- Carries a CNC rotary table's servo motor on the housing and closes the greased gear case.
- Datum: the case's centre on the housing face; x right, y up, seen from the motor.
- Motor: axis at (0, -59), 130 mm square flange, 110 x 6 mm spigot, four M8 screws on 145 mm at 45°. Its 55 mm shaft must end 43 mm inside the housing face. The pinion's clamp sweeps 53 mm.
- Housing gasket: reaches 71 mm from the datum and 34 mm from the motor axis.
- Gear play is set by moving the pinion, also in service with the motor on.
- Three M8 screws behind, at radius 55 mm and 15, 90 and 165°, need a 6 mm key; grease must stay in.
- Room: x -83 to 84, y -131 to 108 mm. A 24 mm wide lug, its round end centred at (-73, 79), runs upwards.
- Load: 6.5 kg motor; 1,400 N m table shock/180/0.61 efficiency/0.0155 m = 820 N at the pinion.
- 60 a year.

The shaft length sets the thickness: 55 - 43 = 12 mm. That also gives the motor's M8 screws up to 1.5 diameters of thread.

The blank is laser cut from C45, which needs no tooling at 60 a year. Both faces are ground to keep the motor square to the housing, then the 110 mm register is milled 6.5 mm deep, clearing the 6 mm spigot. A 117 mm counterbore, 2 mm deep, takes a 2.5 mm O-ring round the spigot. The 56 mm hole passes the pinion with its clamp fitted.

Six M6 screws sit in 7 mm holes, so the plate shifts 0.5 mm each way to set the gears. Friction then holds it: 820 N needs 820/0.15 = 5.5 kN of clamping, or 0.9 kN a screw. All six lie outside the gasket and the motor's square, so they can be reached with the motor on.

Three M12 threaded holes admit the key and are closed by plugs. The motor's two upper M8 holes also open into the case, 52 mm from the datum and outside the O-ring, so thread lock seals their screws as well as the plugs. The upper corners have a 52 mm radius; a square left one would hit the lug.

The part in CadQuery (millimetres):

```python
"""Motor plate."""

from math import cos, radians, sin
import cadquery as cq


def ring(circle, count, start=0):
    """Places on a bolt circle."""
    return [polar(circle / 2, start + 360 * k / count) for k in range(count)]


def polar(r, angle):
    return r * cos(radians(angle)), r * sin(radians(angle))


WORM_Z = 152
ECCENTRIC = 3
CARRIER_Z = WORM_Z - ECCENTRIC
CARRIER_CIRCLE = 110
CARRIER_ANGLES = (15, 90, 165)
CARRIER_SCREWS = [polar(CARRIER_CIRCLE / 2, angle) for angle in CARRIER_ANGLES]
GEAR_MODULE = 1
PINION_TEETH = 31
GEAR_TEETH = 93
MOTOR_Z = WORM_Z - GEAR_MODULE * (PINION_TEETH + GEAR_TEETH) / 2
PINION_ROOM_D = 56
MOUNT_W, MOUNT_Z, MOUNT_T, MOUNT_CORNERS = 160, (23, 231), 12, (8, 52)
MOUNT_SCREWS = [(side * y, z) for y, z in ((50, 62), (72, -34), (72, -104)) for side in (-1, 1)]
MOUNT_HOLE, KEY_PLUG = 7, (12, 10)  # plate and motor are lifted in these holes until the gears' play is gone
MOTOR_SPIGOT = 110
MOTOR_SCREWS = ring(145, 4, 45)
MOTOR_RECESS, MOTOR_GLAND = 6.5, (117, 2)


def shifted(places, by):
    return [(u + by[0], v + by[1]) for u, v in places]


motor = (0, MOTOR_Z - CARRIER_Z)
plate = (
    cq.Workplane("XY")
    .center(0, sum(MOUNT_Z) / 2 - CARRIER_Z)
    .box(MOUNT_W, MOUNT_Z[1] - MOUNT_Z[0], MOUNT_T, centered=(True, True, False))
    .edges("|Z").edges("<Y").fillet(MOUNT_CORNERS[0])
    .edges("|Z").edges(">Y").fillet(MOUNT_CORNERS[1])
)
plate = (
    plate.faces(">Z").workplane(origin=(0, 0, 0))
    .pushPoints([motor]).hole(*MOTOR_GLAND)
    .pushPoints([motor]).cboreHole(PINION_ROOM_D, MOTOR_SPIGOT, MOTOR_RECESS)
    .pushPoints(shifted(MOTOR_SCREWS, motor)).hole(8)
    .pushPoints(MOUNT_SCREWS).hole(MOUNT_HOLE)
    .pushPoints(CARRIER_SCREWS).hole(KEY_PLUG[0])
)

result = plate
```
